A toy drone without a camera needs a metallic red ring on its nose that frames a dummy lens. We build 200,000 a year.

Measure from the flat nose face, outward positive. The face is 22.4 mm across and its wall 1.1 thick, with a 14.6 mm hole. The body splits level through that hole: the ring is laid into the lower half from above, and the upper half then closes over it. A notch 2.2 wide at the bottom of the hole, down to radius 8.2, sets its turn.

The ring carries a lens with a flange 9.4 across and 1.1 thick, and over that a decorative disc, 17 across and 1.2 thick, with its back at 1.2. The disc may go in at any turn, and a gate stub on its back needs 0.6 of room between radii 4.8 and 6.4. A 1 m fall can land on the lens.

Since the body closes round the ring, it needs no screws or glue of its own. Two hooks, each 40° of arc and 1 mm proud, sit behind the lower half's wall. They leave a 1.3 mm gap for the 1.1 mm wall. A 2 mm key drops into the notch.

ABS moulds this well and takes the red lacquer; the disc's glue seat is masked. The hooks would be undercuts, so the mould reaches them through two windows in the ring. The disc hides these, as they end at radius 8.3 and its seat goes out to 8.6.

A knock on the lens goes into a ledge 1.2 mm thick, open only 6.8 mm across, so the 9.4 mm flange cannot be driven through. A ring-shaped relief, 0.6 deep, clears the gate stub at any turn. The front edge stands 0.3 proud of the disc and is rounded by 0.4.

The part in FreeCAD (millimetres):

```python
"""Nose bezel."""

import FreeCAD as App
import Part
from FreeCAD import Vector

SLIP = 0.1
GATE_ROOM = 0.6
NOSE_R = 11.2
BEZEL_FRONT_R, BEZEL_DEEP = 9.8, 2.7
BEZEL_WALL, BEZEL_NECK_R, BEZEL_NECK_L, BEZEL_LEDGE_R = 1.2, 7.2, 2.5, 3.4
HOOK, HOOK_ARC, HOOK_ANGLES, NOSE_KEY = 1, 40, (-55, -165), 2
RELIEF_R = 6.4  # sunk under the insert's gate, however the insert is turned
INSERT_R = 8.5
LENS_FLANGE_R = 4.7
ORIGIN, Z_AXIS = Vector(0, 0, 0), Vector(0, 0, 1)


def revolved(points, arc=360):
    section = [Vector(r, 0, z) for r, z in points]
    return Part.Face(Part.makePolygon(section + section[:1])).revolve(ORIGIN, Z_AXIS, arc)


def hook_sectors(inner, outer, low, high):
    sector = revolved([(inner, low), (outer, low), (outer, high), (inner, high)], HOOK_ARC)
    return [sector.rotated(ORIGIN, Z_AXIS, angle) for angle in HOOK_ANGLES]


neck = BEZEL_NECK_L
bezel = revolved([
    (BEZEL_LEDGE_R, 0), (BEZEL_LEDGE_R, -BEZEL_WALL), (BEZEL_NECK_R - BEZEL_WALL, -BEZEL_WALL), (BEZEL_NECK_R - BEZEL_WALL, -neck), (BEZEL_NECK_R, -neck),
    (BEZEL_NECK_R, 0), (NOSE_R, 0), (NOSE_R - 0.05, 0.5), (BEZEL_FRONT_R, BEZEL_DEEP), (INSERT_R + 0.2, BEZEL_DEEP), (INSERT_R + SLIP, BEZEL_WALL),
    (RELIEF_R, BEZEL_WALL), (RELIEF_R, BEZEL_WALL - GATE_ROOM), (LENS_FLANGE_R + SLIP, BEZEL_WALL - GATE_ROOM), (LENS_FLANGE_R + SLIP, 0),
])  # the ledge takes a knock on the lens
bezel = bezel.makeFillet(0.4, [e for e in bezel.Edges if e.CenterOfMass.z > BEZEL_DEEP - 0.01])
bezel = bezel.fuse(hook_sectors(BEZEL_NECK_R, BEZEL_NECK_R + HOOK, -neck, BEZEL_WALL - neck)).removeSplitter()
bezel = bezel.cut(hook_sectors(BEZEL_NECK_R, BEZEL_NECK_R + HOOK + 0.1, 0, BEZEL_WALL)).removeSplitter()  # the hooks are moulded through these
key_y = -BEZEL_NECK_R - HOOK / 2 + 0.3
key = Part.makeBox(NOSE_KEY, HOOK + 0.4, BEZEL_WALL, Vector(-NOSE_KEY / 2, key_y - (HOOK + 0.4) / 2, -BEZEL_WALL))
bezel = bezel.fuse(key).removeSplitter()

result = bezel
Part.show(result)
```
